We need the bulkhead between the petrol engine and the payload bay of a 102 kg unmanned aircraft, 40 a year. It is bonded into a shell 280 mm wide inside, reaching from 141 mm below the thrust line to 130 mm above. A 0.5 mm steel fire sheet covers its front, and the 14.4 kg engine group pushes on it at 10 g through four rubber mounts with M8 studs, 23 mm long, at (±92, ±72), measured left and up from the thrust line. M4 screws hold the cowl at (±126, 88) and (±126, −96), bay rails (±106, −119), battery tray (−123, −56) and (−123, −41), header tank (±62, 72), pump (±39, 9), engine controller (±67, −45) and regulator (±57, −110), and 16 mm cable bushes sit at (−112, 10), (78, 9), (112, 10) and (112, −22).

At launch the engine group pushes with 14.4 × 98.1 = 1.4 kN, or about 350 N on each mount. Those forces enter well inside the bonded edge, so the plate has to be stiff in bending and light.

Birch plywood, 12 mm thick, does this and gives a wide edge for glue. The studs set the upper limit: 12 mm of wood, 0.5 mm of steel, a 2 mm washer and a 6.8 mm nut add up to 21.3 mm of the 23 mm.

The outline is laser-cut to follow the shell, with 0.15 mm left for glue. All 24 holes are plain and square to the face. The small ones are drilled in a jig, so that engine, cowl and rails line up with each other. Mount holes are 9 mm and screw holes 4.5 mm. The wood doesn't resist fire by itself; it relies on the steel sheet in front.

The part in CadQuery (millimetres):

```python
"""Firewall."""

import math
import cadquery as cq

BOND = 0.15  # glue line between skins and what they hold
LEFT, RIGHT = 1, -1
SIDES = (LEFT, RIGHT)
BODY_WALL = 2
FIREWALL_Y, KINK_Y, HALF_WIDTH, BELLY_Z = 480, 1370, 142, -143
CROWN = 2.5  # belly and deck fall away from the seam, so that the halves leave their tools
CORNER_LOW, CORNER_HIGH = 26, 20
DECK_Z = (132, 146)  # at the firewall and at the kink
HUMP_Y, HUMP_H, HUMP_FRONT, HUMP_REAR = 930, 50, 165, 215  # the deck rises over the wing
FIREWALL_T = 12
RAIL_X = 120
RAIL_T = 4
CLEAT_HOLE = 10
RAIL_HOLE_Z = -119
BAY_UNITS = {"Engine controller": ((120, 64, 30), (0, -45)), "Header tank": ((110, 80, 100), (0, 72)), "Fuel pump": ((64, 32, 34), (0, 9))}
REGULATOR = ((100, 34, 28), (0, -110))
TRAY_BOLTS = [(-123, -56), (-123, -41)]
UNIT_EAR = (14, 16, 3)
FIREWALL_PORTS = [(-112, 10, 16), (78, 9, 16), (112, 10, 16), (112, -22, 16)]  # harness, fuel, ignition, sensors
BUFFER_AT = (92, 72)
COWL_PAD_X = 140.1
COWL_BRACKET_Z = (88, -96)
COWL_HOLE = 14
CLEAR = {3: 3.4, 4: 4.5, 5: 5.5, 6: 6.6, 8: 9}


def tan(degrees):
    return math.tan(math.radians(degrees))


def sin(degrees):
    return math.sin(math.radians(degrees))


def cos(degrees):
    return math.cos(math.radians(degrees))


def deck(y):
    """Height of the fuselage's top seam."""
    base = DECK_Z[0] + (DECK_Z[1] - DECK_Z[0]) * (y - FIREWALL_Y) / (KINK_Y - FIREWALL_Y)
    return base + HUMP_H * math.exp(-(((y - HUMP_Y) / (HUMP_FRONT if y < HUMP_Y else HUMP_REAR)) ** 2))


def body_row(y):
    return (y, HALF_WIDTH, BELLY_Z, deck(y), CORNER_LOW, CORNER_HIGH)


def inset_rows(rows, wall):
    """The rows of the room inside a wall."""
    out = []
    for k, (y, half, low, high, r_low, r_high) in enumerate(rows):
        a, b = rows[max(k - 1, 0)], rows[min(k + 1, len(rows) - 1)]
        t = [wall * math.hypot(1, (b[i] - a[i]) / (b[0] - a[0])) for i in (1, 2, 3)]
        out.append((y, half - t[0], low + t[1], high - t[2], r_low - wall, r_high - wall))
    return out


def hoop(half, low, high, r_low, r_high):
    """A cross section: on each side two crowned flats, two radii and the slab side."""
    arcs = []
    for z, r, up, angles in ((low, r_low, -1, (CROWN, 45, 90)), (high, r_high, 1, (90, 45, CROWN))):
        centre = z - up * ((half - r) * tan(CROWN) + r / cos(CROWN))
        arcs.append([(half - r + r * sin(a), centre + up * r * cos(a)) for a in angles])
    lower, upper = arcs
    return (
        cq.Workplane("XY")
        .moveTo(0, low)
        .lineTo(*lower[0])
        .threePointArc(lower[1], lower[2])
        .lineTo(*upper[0])
        .threePointArc(upper[1], upper[2])
        .lineTo(0, high)
        .mirrorY()
    )


FIREWALL_CLEAT_SCREWS = [(s * (RAIL_X - RAIL_T - CLEAT_HOLE), RAIL_HOLE_Z) for s in SIDES]
BUFFERS = [(s * BUFFER_AT[0], t * BUFFER_AT[1]) for s in SIDES for t in SIDES]
COWL_BRACKETS = [(s * (COWL_PAD_X - COWL_HOLE), z) for s in SIDES for z in COWL_BRACKET_Z]


def unit_screws(size):
    return [(s * (size[0] + UNIT_EAR[0]) / 2, 0) for s in SIDES]


def frame_outline(y, thickness, gap=BOND):
    """What fits inside the fuselage over a frame's thickness."""
    a, b = inset_rows([body_row(y + t * thickness / 2) for t in (-1, 1)], BODY_WALL + gap)
    return hoop(min(a[1], b[1]), max(a[2], b[2]), min(a[3], b[3]), min(a[4], b[4]) + 0.2, min(a[5], b[5]) + 0.2)


def firewall_holes():
    holes = [(x, z, CLEAR[8]) for x, z in BUFFERS]
    holes += [(x, z, CLEAR[4]) for x, z in COWL_BRACKETS + FIREWALL_CLEAT_SCREWS + TRAY_BOLTS]
    return holes + FIREWALL_PORTS + [(at[0] + x, at[1] + z, CLEAR[4]) for size, at in [*BAY_UNITS.values(), REGULATOR] for x, z in unit_screws(size)]


shape = frame_outline(FIREWALL_Y + FIREWALL_T / 2, FIREWALL_T)
for x, y, d in firewall_holes():
    shape = shape.moveTo(x, y).circle(d / 2)

result = shape.extrude(FIREWALL_T / 2, both=True)
```
